The front half of the skirt that hides a serving robot's running gear. Staff remove it forward, level, to reach a battery.

- Datum: floor and the body's vertical axis. The seam to the rear half lies 40 mm behind the axis.
- The running gear reaches 271 mm from the axis near the floor; the chassis, 70 to 74 mm up, reaches 266 mm forward and 247 mm sideways. Stay within 320 mm.
- It rests on rubber buffers with tops at 209 mm: two 199 mm from the axis at 45 degrees, and two at the seam, 195 mm out, shared with the rear half.
- Above it, a foam seal 7 mm wide on a 195 mm radius hangs from 214 to 211 mm and should be squeezed by a third. Standoffs inside it reach 190 mm.
- On each side a bracket face, 270 mm out at a height of 50 mm, leans 5 degrees inward at the top, with an M4 thread 9 mm ahead of the seam.
- Floor edges 3 mm; kicks of 100 N; 200 a year.

This is a large, light, double-curved cover at 200 a year, so I form it from ABS sheet over a plug, with a 3 mm wall. It narrows all the way up, from a 260 mm radius at the rim to 209 mm at the top, and so releases from the plug. A swell of up to 22 mm at the rim makes room for the castors in the nose and for the wheel arch.

The top turns inward as a flange. Resting on the buffers at 209 mm, its upper face comes to 212 mm and squeezes the 3 mm seal to 2 mm. Its 192 mm inner radius clears the standoffs and still lies under the seal.

Each side has a flat leaning 5 degrees, so that the wall sits flush on its bracket, with one 4.5 mm hole. Two screws therefore free the whole piece. The lower edge is 20 mm above the floor, and the cut stops 0.3 mm short of the seam.

The model, in build123d:

```python
"""Skirt. The front (side -1) or rear half. Each slides off level after two screws, and opens the drives and a battery."""

import functools
from build123d import *

WALL = 3
SKIRT_ROWS = [(20, 260, 22), (60, 258, 21), (100, 255, 20), (140, 252, 17), (170, 248, 13), (191, 241, 8), (203, 230, 4), (209, 219, 2), (212, 209, 0)]  # height, radius, swell
SKIRT_LOBES = [0.85, 0.9, 1, 1, 0.7, 0.35, 0.1, 0, 0.15, 0.65, 1, 1.15, 0.7, 0.2, 0, 0, 0, 0, 0]  # share of the swell from front to back: the nose, then the wheel arch
SKIRT_TOP, SKIRT_STEPS = SKIRT_ROWS[-1][0], 16
SEAM_Y = 40
SKIRT_SEAM = 0.6
SKIRT_BORE = 384
CHEEK_X, CHEEK_Z, CHEEK_DRAFT, CHEEK_SCREWS = 273, 50, 5, 18  # flat on each arch for the skirt's screws
CLEAR = {3: 3.4, 4: 4.5, 5: 5.5, 6: 6.6, 8: 8.4}  # clearance holes
SIDES = (1, -1)


def spots(points, z=0, frame=Location(), down=False):
    return [frame * Pos(x, y, z) * Rot(180 * down, 0, 0) for x, y in points]


def across(x, y, z):
    """A frame whose z points along +x, with its x along +y."""
    return Plane((x, y, z), (0, 1, 0), (1, 0, 0)).location


BRACKETS = [Pos(0, SEAM_Y, 0) * Rot(0, 0, turn) for turn in (0, 180)]
CHEEK = Pos(CHEEK_X, 0, CHEEK_Z) * Rot(0, -CHEEK_DRAFT, 0) * across(0, 0, 0)
CHEEK_HOLES = [(side * CHEEK_SCREWS / 2, 0) for side in SIDES]
CHEEK_SEATS = [at for bracket in BRACKETS for at in spots(CHEEK_HOLES, frame=bracket * CHEEK)]


def skirt_section(z, radius, swell):
    lobes = SKIRT_LOBES[:0:-1] + SKIRT_LOBES[:-1]
    with BuildSketch(Plane.XY.offset(z)) as section:
        with BuildLine():
            Spline(*[(Rot(0, 0, 360 * k / len(lobes)) * Pos(0, radius + swell * share)).position for k, share in enumerate(lobes)], periodic=True)
        make_face()
    return section.sketch


@functools.cache
def skirt_body(inset, past=0):
    """The skirt's outside with its two flat cheeks, or with inset the room in it, which runs past the rim."""
    line, rows = Edge.make_spline([(radius, swell, z) for z, radius, swell in SKIRT_ROWS]), []
    for k in range(SKIRT_STEPS + 1):
        point, way = line @ (k / SKIRT_STEPS), line % (k / SKIRT_STEPS)
        height = {0: point.Z - past, SKIRT_STEPS: SKIRT_TOP - inset}.get(k, point.Z + inset * way.X)
        rows.append((height, point.X - inset * way.Z, point.Y))
    with BuildPart() as body:
        loft([skirt_section(*sizes) for sizes in rows])
        for bracket in BRACKETS:
            split(bisect_by=Plane(bracket * CHEEK).offset(-inset), keep=Keep.BOTTOM)
    return body.part


side = -1

with BuildPart() as skirt:
    add(skirt_body(0))
    add(skirt_body(WALL, 1), mode=Mode.SUBTRACT)
    with Locations((0, 0, SKIRT_TOP)):
        Cylinder(SKIRT_BORE / 2, 4 * WALL, mode=Mode.SUBTRACT)
    with Locations(*CHEEK_SEATS):
        Cylinder(CLEAR[4] / 2, 4 * WALL, mode=Mode.SUBTRACT)
    split(bisect_by=Plane((0, SEAM_Y + side * SKIRT_SEAM / 2, 0), z_dir=(0, side, 0)))

result = skirt.part
```
